- Fixed stub that carries one wheel of a yard robot. A 12 mm hexagon shaft turns inside it and drives the wheel.
- Positions run along the axis from the wheel's centre plane, inboard positive.
- Two bearings, 25 × 47 × 12, at −19 to −7 and 1 to 13, with a spacer between. A KM5 locknut (M25 × 1.5, 7 wide), set with medium threadlocker, clamps them from outboard.
- Shaft seal for a 30 mm track, at 14 to 21. The turning hub ends at 21.
- Leg face at 40, 92 mm round. Four M5 bolts arrive from inboard on an 82 mm circle, at 45°.
- Reducer at the same face: four M5 threads on a 50 mm circle, at 0°; spigot 32 mm, 2 mm proud.
- Load at the tyre, 150 mm below the axis: 490 N up, 390 N sideways.
- Stands in water at times. The hub must draw off by hand.
- 400 a year.

The worst section is the 25 mm seat beside the inner bearing's shoulder. It sees 390 N × 150 mm + 490 N × 13 mm = 65 Nm. With a 15 mm bore its section modulus is 1335 mm³, so the stress is 49 MPa, low for 42CrMo4. The bore is set by the hexagon, which is 13.9 mm over its corners.

I turn it from bar. Both seats and the thread are cut in one chucking, so they run true to each other. The seats are 24.98 to 24.99 mm, the lower part of 25 g6, and the nut clamps the rings against the 30 mm shoulder. A bearing's bore can be 10 µm under 25 mm, so on h6 it could be tight by as much; here it always slides.

Turning leaves a fine spiral on the seal track, which would pump water under the lip, and bare 42CrMo4 would rust there. So I turn the track 0.1 mm under size, have it hard-chromed and plunge-grind it to 30 mm, with the axle set true by its seats.

The chamfer before the track is 0.9 mm deep and 2 mm long. A plain 0.5 mm chamfer would leave an edge 29 mm across, about the size of the seal's free lip, which could catch there and be cut when the hub goes back on. The shoulder's face is 28.2 mm across, still enough for the bearing's ring.

The flange is 92 mm across and 6 mm thick. It is tapped for the four leg bolts and has clearance holes for the reducer's screws, whose heads sit outboard. Those heads and their seals reach in to a radius of 20.5 mm, so the neck behind the seal track is 40 mm in diameter. A recess 2.5 mm deep takes the reducer's spigot.

The part in build123d (millimetres):

```python
"""Axle."""

from functools import cache
from math import cos, radians, sin
from build123d import *

CLEAR = {3: 3.4, 4: 4.5, 5: 5.5, 6: 6.6, 8: 9}
LEAD = 0.5
DOWN = (0, 0, -1)


def circle_of(d, count, start=0):
    return [(d / 2 * cos(radians(start + 360 * k / count)), d / 2 * sin(radians(start + 360 * k / count))) for k in range(count)]


def at_z(z, points):
    return [(x, y, z) for x, y in points]


HUB_IN = 21
WHEEL_BEARINGS = (-19, 1)
AXLE_SHOULDER = 13
SEAL_LEAD = (0.9, 2)  # depth and length of the chamfer that spreads the seal's lip
AXLE_FLANGE = 34
LEG_OUT = 40
DRIVE_D = 92
DRIVE_BOLTS = circle_of(82, 4, 45)
REDUCER_SCREWS = circle_of(50, 4)


def section(*corners):
    """Half section for a revolve about z: (radius, z) or (radius, z, chamfer)."""
    points = []
    for k, (r, z, *edge) in enumerate(corners):
        here = Vector(r, z)
        beside = [Vector(*corners[j % len(corners)][:2]) for j in (k - 1, k + 1)]
        points += [here + (p - here).normalized() * edge[0] for p in beside] if edge else [here]
    return Face(Wire.make_polygon([(p.X, 0, p.Y) for p in points]))


def aim(points, way):
    """A place at each point whose -z points along the way: where a screw or a drill goes in."""
    return [Plane(p, z_dir=-Vector(way)).location for p in points]


def drill(points, way, d, depth, lead=0, tip=False):
    """Holes from these points; lead: a 90 degree countersink that deep; tip: the drill's point stays."""
    mouth = [(d / 2 + lead, 0), (d / 2, -lead)] if lead else [(d / 2, 0)]
    hole = Solid.revolve(section((0, 0), *mouth, (d / 2, -depth), (0, -depth - 0.3 * d * tip)), 360, Axis.Z)
    add([place * hole for place in aim(points, way)], mode=Mode.SUBTRACT)


@cache
def make_axle():
    seat, nut = 12.5, WHEEL_BEARINGS[0]  # 25 g6, 24.99 at most: the hub draws off by hand
    with BuildPart() as part:
        revolve(section((7.5, -27), (12.5, -27, 1), (12.5, nut - 2), (11.3, nut - 2), (11.3, nut + 1), (seat, nut + 1, LEAD), (seat, AXLE_SHOULDER), (15 - SEAL_LEAD[0], AXLE_SHOULDER), (15, AXLE_SHOULDER + SEAL_LEAD[1]),
                        (15, HUB_IN + 1), (20, HUB_IN + 6), (20, AXLE_FLANGE), (DRIVE_D / 2, AXLE_FLANGE, LEAD), (DRIVE_D / 2, LEG_OUT, LEAD),
                        (16, LEG_OUT, LEAD), (16, LEG_OUT - 2.5), (7.5, LEG_OUT - 2.5)), Axis.Z)
        drill(at_z(LEG_OUT, DRIVE_BOLTS), DOWN, 5, LEG_OUT - AXLE_FLANGE)
        drill(at_z(LEG_OUT, REDUCER_SCREWS), DOWN, CLEAR[5], LEG_OUT - AXLE_FLANGE)
    return part.part


result = make_axle()
```
